This wall closes one side of a robot's pedestal, which also houses the controls, and takes half of the arm's tilting moment: 10 kN m in the wall's own plane. Measure x from the waist axis, with the door at +x, and z from the floor.

- Floor plate: top at z 25, front edge at x −500.
- Top frame: underside at z 1,109, reaching x ±375.
- Front wall: outer face at x −350, butting on this wall's inner face.
- Bulkhead: x 120 to 130, butting likewise.
- Door and switch plate: they lie against x 350. Their M5 screws stand 5 mm outside the inner face, at z 100, 490, 815 and 1,060 (door) and 540 and 765 (switch plate).

The hall is dusty and up to 40 °C. Braces, a fork pocket and, on one side, door hinges are welded outside. We need 1,200 a year, the same piece for both sides.

Everything that meets this wall meets it square, so a flat plate will do: S235, laser-cut and welded in.

The thickness is 10 mm. At the top, where the wall is 715 mm deep, 10 kN m gives 10,000,000 / (10 × 715² / 6) = 12 MPa, so strength doesn't decide it. The door screws do: M5 tapped 12 mm deep into the middle of the edge leaves 2.5 mm of metal on each side, and a thinner plate would leave less. The six holes are drilled and tapped in a jig after cutting. They sit on the centre plane, so the piece can be turned over for the other side.

The front edge runs down from x −365 at the top to −480 at z 560, with a 100 mm radius at the knee, then straight to the floor. That gives an 830 mm foot to weld, and leaves 20 mm of floor plate in front for the bead.

The part in CadQuery (millimetres):

```python
"""Side wall, drawn lying flat: X is the brief's x, Y its height z above the floor, and Z runs through the thickness."""

from math import radians, tan
import cadquery as cq

PITCH = {3: 0.5, 4: 0.7, 5: 0.8, 6: 1, 8: 1.25, 10: 1.5, 12: 1.75, 16: 2, 20: 2.5}
TAP_DRILL = {3: 2.5, 4: 3.3, 5: 4.2, 6: 5, 8: 6.8, 10: 8.5, 12: 10.2, 16: 14, 20: 17.5}


def tapped_hole(d, depth):
    """The metal that a tapped hole takes away, at its own origin, with X out of the metal."""
    r, floor = d / 2, -depth
    core, drilled = TAP_DRILL[d] / 2, floor - 3 * PITCH[d]
    return (
        cq.Workplane("XY")
        .polyline([(drilled - core * tan(radians(20)), 0), (drilled, core), (floor, core), (floor, r), (0, r), (0, 0)])
        .close()
        .revolve(360, (0, 0, 0), (1, 0, 0))
    )


SHIM = 1
FLOOR_THICK = 25
WALL = 10
TOP_THICK = 30
PEDESTAL_HEIGHT = 1165
TOP_UNDER = PEDESTAL_HEIGHT - TOP_THICK
WALL_TOP = TOP_UNDER - SHIM - FLOOR_THICK
FRONT = 350
DOOR_HEIGHTS = (100, 490, 815, 1060)
SWITCH_HEIGHTS = (540, 765)

side_wall = (
    cq.Workplane("XY")
    .polyline([(-480, FLOOR_THICK), (FRONT, FLOOR_THICK), (FRONT, WALL_TOP), (-FRONT - 15, WALL_TOP), (-480, 560)])
    .close()
    .extrude(WALL)
    .edges(cq.selectors.NearestToPointSelector((-480, 560, WALL / 2)))
    .fillet(100)
)

tap = tapped_hole(5, 12)
for z in DOOR_HEIGHTS + SWITCH_HEIGHTS:
    side_wall = side_wall.cut(tap.translate((FRONT, z, WALL / 2)))

result = side_wall
```
